People lift a pool robot out of the water by this part, full, with 120 N. At rest it should lie low so the machine fits its carton. Heights are from the top of the domed cover.
- The cover has two hollow posts, 99 mm apart, 12.8 mm thick, ending at +11.5.
- Each post has a guide bore, 7.6 mm at its narrowest, from +11.5 down to +3.5; below that it is at least 9.5 mm wide.
- The motor's housing lies under both posts at -18, and nothing may touch it.
- Raised, it must leave at least 25 mm over the cover for fingers.
- It must not come out of the posts, even when jerked.
- Wet hands, sun, chlorine.
- 30,000 a year.

Low at rest and roomy in use means a bar that slides. It lies on the posts and pulls up 17 mm, which puts its underside 28.5 mm above the cover.

The bar is 118 x 17 x 4.4 mm. With 120 N in the middle of the 99 mm span the moment is 2,970 N mm, just under 60 MPa in that section. Unfilled plastics would bend too far, so it is moulded in PBT-GF30, which also takes up little water and keeps sliding in its guides. The upper edges are rounded by 1.5 mm for the hand. The fingers pull on the lower edges. Left sharp, with the mould's parting line on them, these would cut into wet fingers under 120 N, so they are rounded by 1 mm and the mould parts at the top of that round. With both rounds the bar still stays just under 60 MPa.

Two 7.4 mm stems, 25 mm long, run in the guides. Each has a pilot hole from below for a screw that holds a stop washer too wide for the guide; the hole also keeps the stem's wall even at 2 to 2.6 mm. Stem, washer and screw head together end 0.8 mm above the motor's housing.

The model, in CadQuery:

```python
"""Handle. The bar lies on the dome's hollow posts, and pulls up until the washers on its stems meet the guides.

z = 0 is the bar's underside, at rest 11.5 above the top of the cover.
HANDLE_Z and GUIDE_Z count from the pool's floor, 172.5 below the top of the cover.
"""

import math
import cadquery as cq

RIB_DRAFT = 0.6
PILOT_D = 2.8
HANDLE_L = 118
HANDLE_W = 17
HANDLE_Z = 184
HANDLE_T = 4.4
POST_PITCH = 99
STEM_D = 7.4
GUIDE_Z = 176
HANDLE_TRAVEL = 17


def tan(degrees):
    return math.tan(math.radians(degrees))


def turned(points):
    """A profile of (radius, z), turned about z."""
    return cq.Workplane("XZ").polyline(points).close().revolve(360, (0, 0, 0), (0, 1, 0))


STEM_FOOT = GUIDE_Z - HANDLE_TRAVEL

foot = STEM_FOOT - HANDLE_Z
outline = cq.Sketch().rect(HANDLE_W, HANDLE_L).vertices().fillet(7).reset()
handle = cq.Workplane("XY").placeSketch(outline).extrude(HANDLE_T, taper=3)
handle = handle.faces(">Z").edges().fillet(1.5)
handle = handle.faces("<Z").edges().fillet(1)  # the fingers pull here; the mould parts at the top of this round

stem = turned([
    (PILOT_D / 2, foot),
    (STEM_D / 2 + foot * tan(RIB_DRAFT), foot),
    (STEM_D / 2, 0),
    (0, 0),
    (0, -1),
    (PILOT_D / 2 + foot * tan(RIB_DRAFT), -1),
])
for y in (POST_PITCH / 2, -POST_PITCH / 2):
    handle = handle.union(stem.translate((0, y, 0)))

result = handle
```
